We need the trigger lever of a pistol-grip repeating syringe for vets, 4,000 a year. Fingers pull it back 19° and its head carries a pawl forward. Datum: pivot axis on the mid-plane, x rearward, y toward the barrel, in mm.

- Pivot: 9.9 journal; screw head 18 across, rim 1.5 thick, underside at z = 4.6. The frame's 23.4 boss fills the space below z = 0.
- Pawl: 3 thick, its screw at (17.5, 19.5), with M5 × 0.5 above the pawl and a 2.95 tip below.
- Pawl spring: rests 17 from the pivot, square to a line 48° above x; its 1.8 wide tab reaches 3.3 deeper.
- Open stop: frame face through (22, 14.5) and (17.5, −1.5).
- Return spring: 13.4 bore, along x, ending at (−22.5, −43.5).
- Room: rod's underside at y = 32.5.
- Hand: up to 150 N at (−36, −50).

Expect wet gloves, alcohol and 134 °C steam.

Repeated steam attacks zinc, so a die casting is out. I hot-forge brass CW617N, then machine, polish and chrome it; 4,000 a year pays for the dies. The blank is symmetrical about one flat parting plane, with 4° of draft and 1 mm edge radii.

The finger grip is a full oval that curls forward at both ends, to keep wet fingers from sliding off. Where it leaves the web it is 6 × 12 mm, 31 mm from the load: 150 × 31/(π × 12 × 6²/32) = 110 MPa, against some 150 MPa at yield.

A half-lap makes room for the frame's boss. Under the recessed screw head 4.4 mm remains in a 4.6 mm space, so the lever turns freely.

The 11 mm head has a 3.2 mm slot, 0.1 mm clear on each side of the pawl, and both cheeks support the pawl's screw. A blind hole in the slot's floor holds the spring's tab. The return spring sits on a tapered pilot, 13 mm at its root.

CAD program (CadQuery, mm):

```python
"""Lever."""

from math import radians, sin, tan
import cadquery as cq

DRAFT = 4
EDGE_R = 1
PIVOT, BOSS_D, BOSS_T, LAP_D, LAP_GAP = cq.Vector(44, -36.5), 23.4, 12, 24.2, 0.1
BOSS = [(BOSS_D / 2, 0), (BOSS_D / 2 - BOSS_T / 2 * tan(radians(DRAFT)), BOSS_T / 2, EDGE_R)]
LEDGE_Y = -22  # upper end of the open stop, measured from the barrel's axis
OPEN_STOP = [(66, LEDGE_Y), (61.5, -38)]  # the lever's head rests on this face
LEVER_T, SLOT_W, SLOT_FLOOR, HEAD_ANGLE = 11, 3.2, 17, 48
PAWL_AT = (17.5, 19.5)
LEVER_WEB = [(0, 5, 3), (7.5, 14, 4), (14.5, 28.5, 2), (23, 22, 6), (23.3, 12.5, 3), (21, 4.5, 1.5), (8, 2, 3), (-2, -8, 3), (-6, -14, 6), (-20, -23, 20),
             (-25, -34, 1.5), (-28, -33, 1.5), (-23, -22.5, 5), (-18.5, -13.5, 5), (-16, -5, 5), (-17.5, 2.5, 1.5), (-14.5, 2.5, 1.5), (-11, 0.5, 3)]
FINGER_GRIP = [(-47.8, 7.3, 1.2, 4.5), (-46.3, 8.3, 2.4, 8), (-42, 10.7, 3.2, 11), (-34, 12.7, 3.8, 12), (-25.5, 11.3, 4.2, 12), (-18, 5.5, 5, 12), (-15.5, -4, 5.5, 12),
               (-18, -13.5, 5.5, 12), (-22, -22.5, 6, 12), (-26, -31.5, 6, 12), (-29.5, -40.5, 6, 12), (-31.5, -50, 5.5, 12), (-33.5, -60, 5, 12),
               (-37, -70, 5, 12), (-43.5, -78.5, 4, 11.5), (-49, -83.5, 3, 9.5), (-51.5, -85.7, 1.5, 4.5)]
PIVOT_D = 10
PIVOT_HEAD_D = 18
PIVOT_HEAD_T = 1.5
PIVOT_RECESS = PIVOT_HEAD_D + 0.3
SPRING_Y, SPRING_X = -80, (21.5, 76.5)
PEG = [(-7.5, 3), (-3.5, 3, 1.5), (-1.2, 7.7, 0.5), (-0.1, 7.7), (0, 6.5), (2.6, 6, 1), (3, 1)]  # (along, radius) from the spring's end: stalk, taper, shoulder, pilot
PEG_T = 5  # over its two flats
PEG_WEB = [(-6, 0, 1.5), (-0.3, 0, 1.5), (-0.3, 7.7, 1.5), (-6, 10, 1.5)]  # joins the taper to the grip on the side where the grip leans over it
PAWL_TIP_HOLE = 3
PAWL_THREAD = 5
LEAF_HOLE = 2.5
LEAF_HOLE_L = 3.4


def outline(corners, plane="XY"):
    """A closed polygon of (x, y) or (x, y, corner radius)."""
    rim = cq.Workplane(plane)
    points = [cq.Vector(*c[:2]) for c in corners]
    for i, (corner, p) in enumerate(zip(corners, points)):
        r = corner[2] if len(corner) > 2 else 0
        start = p
        if r:
            back = (points[i - 1] - p).normalized()
            ahead = (points[(i + 1) % len(points)] - p).normalized()
            half_angle = back.getAngle(ahead) / 2
            reach = r / tan(half_angle)
            start, end = p + back * reach, p + ahead * reach
            middle = p + (back + ahead).normalized() * (r / sin(half_angle) - r)
        rim = rim.lineTo(start.x, start.y) if i else rim.moveTo(start.x, start.y)
        if r:
            rim = rim.threePointArc(middle, end)
    return rim.close()


def forged_web(corners, thickness):
    """The upper half of a web, with draft and a round edge."""
    return outline(corners).extrude(thickness / 2, taper=DRAFT).faces(">Z").edges().fillet(EDGE_R)


def forged_grip(rows):
    """The upper half of a grip: full, oval sections along a curve."""
    path, sections, lean = cq.Edge.makeSpline([cq.Vector(x, y) for x, y, *_ in rows]), [], tan(radians(DRAFT))
    for x, y, thick, wide in rows:
        a, b = thick / 2, wide / 2
        side = [(a, 0), (0.9 * a, 0.55 * b), (0.6 * a, 0.9 * b)]
        arch = [*side, (0, b), *[(-u, v) for u, v in side[::-1]]]
        along = path.tangentAt(path.paramAt(cq.Vector(x, y)), mode="parameter")
        plane = cq.Plane(origin=(x, y, 0), xDir=(-along.y, along.x, 0), normal=along)
        sections.append(cq.Workplane(plane).spline(arch, tangents=[(-lean, 1), (-lean, -1)]).close().val())
    return cq.Workplane(obj=cq.Solid.makeLoft(sections))


def forged_peg(x, y):
    """The upper half of the seat of the grip spring."""
    seat = (
        outline([(PEG[0][0], 0), *PEG, (PEG[-1][0], 0)])
        .revolve(180, (0, 0), (1, 0))
        .intersect(cq.Workplane().box(40, 40, PEG_T))
    )
    return seat.union(forged_web(PEG_WEB, PEG_T)).translate((x, y, 0))


# The upper half of the lever as forged
half = (
    outline([(0, 0), *BOSS, (0, BOSS_T / 2)], "XZ")
    .revolve(360, (0, 0), (0, 1))
    .union(forged_web(LEVER_WEB, LEVER_T))
    .union(forged_grip(FINGER_GRIP))
    .union(forged_peg(SPRING_X[0] - PIVOT.x, SPRING_Y - PIVOT.y))
)
lever = half.union(half.mirror("XY"))

# Lap, pivot bore and the recess for the screw's head
lever = (
    lever
    .cut(cq.Workplane(origin=(0, 0, LAP_GAP)).circle(LAP_D / 2).extrude(-BOSS_T))
    .cut(cq.Workplane().circle(PIVOT_D / 2).extrude(BOSS_T, both=True))
    .cut(cq.Workplane(origin=(0, 0, BOSS_T / 2 - PIVOT_HEAD_T)).circle(PIVOT_RECESS / 2).extrude(BOSS_T))
)

# Open stop
a, b = (cq.Vector(*p) - PIVOT for p in OPEN_STOP)
stop = cq.Plane(origin=a, xDir=(0, 0, 1), normal=(a - b).cross(cq.Vector(0, 0, 1)))
lever = lever.cut(cq.Workplane(stop).rect(60, 200).extrude(50))

# Slot for the pawl, seat for the leaf's tab, and the screw's holes
slot = cq.Workplane(origin=(SLOT_FLOOR, 0, 0)).box(20, 30, SLOT_W, centered=(False, True, True))
leaf_end = SLOT_FLOOR - LEAF_HOLE_L
leaf_hole = (
    cq.Workplane()
    .polyline([
        (SLOT_FLOOR, 0),
        (SLOT_FLOOR, LEAF_HOLE / 2),
        (leaf_end, LEAF_HOLE / 2),
        (leaf_end - LEAF_HOLE / 2 / tan(radians(59)), 0),
    ])
    .close()
    .revolve(360, (0, 0), (1, 0))
)
lever = (
    lever
    .cut(slot.rotate((0, 0, 0), (0, 0, 1), HEAD_ANGLE))
    .cut(leaf_hole.rotate((0, 0, 0), (0, 0, 1), HEAD_ANGLE))
    .cut(cq.Workplane().center(*PAWL_AT).circle(PAWL_THREAD / 2).extrude(BOSS_T))
    .cut(cq.Workplane().center(*PAWL_AT).circle(PAWL_TIP_HOLE / 2).extrude(-BOSS_T))
)

result = lever
```
